Four sandwich walls, each 340 mm wide, 703 mm high and 12 mm thick over an 11 mm honeycomb, form a satellite's core, and this part is the skin on either side of a wall. From the wall's centre, M4 screws pass at (±121, ±85) and (±121, ±215) for two electronics boxes, at (±157, 0) and (±157, ±280) for the corners, and at (±100, 0) for a shelf, while a cable bush with a 25 mm neck sits at (0, -18). At launch each wall carries 1,350 N downward, in addition to vibration. Sixteen a year are wanted, and every gram flies.

The total thickness and the core leave 0.5 mm for each skin. I laser-cut it flat from 6061-T6, 340 by 703 mm. No tooling is needed for sixteen a year, and all holes come in the same cut.

Stress isn't the problem. At the bush, the weakest row, two skins still have 2 × 0.5 × (340 - 25.2) = 315 mm², so 1,350 N gives 4.3 MPa. The honeycomb keeps such thin sheet from buckling. One skin weighs about 0.32 kg, and doubling the thickness would add 2.6 kg to the satellite.

Screw holes are 4.5 mm, much smaller than the potted inserts behind them, so the skin laps over each insert and bonds to its end. The bush's hole is 25.2 mm, a close fit on its neck. The pattern is symmetrical from left to right, so one drawing serves both sides of the wall.

CAD program (FreeCAD, mm):

```python
"""Wall facing."""

import FreeCAD as App
import Part
from FreeCAD import Vector


def corners(x, y):
    return [(x, y), (-x, y), (-x, -y), (x, -y)]


CLEAR = {2: 2.4, 2.5: 2.9, 3: 3.4, 4: 4.5, 5: 5.5, 6: 6.6, 8: 9, 10: 11, 12: 13.5}
BELT_H = 300
RISE = 191.5
END_Z = BELT_H / 2 + RISE
RAIL = (288, 22, 10)
FACING_T = 0.5
DECK_Z = END_Z + RAIL[2]
BUSH_NECK = 25
CORE_HALF = 170
ANGLE_SCREW_X = 157
ANGLE_SCREWS_Y = (-280, 0, 280)
WALL = (2 * CORE_HALF, 2 * DECK_Z)
WALL_BUSH_AT = (0, -18)
SHELF_SCREW_X = 100
BOX_Y = 150
BOX_FEET = corners(121, 65)


def shifted(points, by):
    return [(x + by[0], y + by[1]) for x, y in points]


def holes(places, d, depth):
    """Round holes that go into the face at each place."""
    return [Part.makeCylinder(d / 2, depth, Vector(x, y, 0)) for x, y in places]


ANGLE_SCREWS = [(side * ANGLE_SCREW_X, y) for side in (-1, 1) for y in ANGLE_SCREWS_Y]
WALL_FITTINGS = {"Tapped insert": [p for y in (BOX_Y, -BOX_Y) for p in shifted(BOX_FEET, (0, y))] + ANGLE_SCREWS,
                 "Plain insert": [(-SHELF_SCREW_X, 0), (SHELF_SCREW_X, 0)], "Cable bush": [WALL_BUSH_AT]}
FITTING_SIZES = {"Tapped insert": CLEAR[4], "Plain insert": CLEAR[4],  # hole in the facings
                 "Cable bush": BUSH_NECK + 0.2}

layer = Part.makeBox(WALL[0], WALL[1], FACING_T, Vector(-WALL[0] / 2, -WALL[1] / 2, 0))
for fitting, points in WALL_FITTINGS.items():
    layer = layer.cut(holes(points, FITTING_SIZES[fitting], FACING_T))

result = layer
Part.show(result)
```
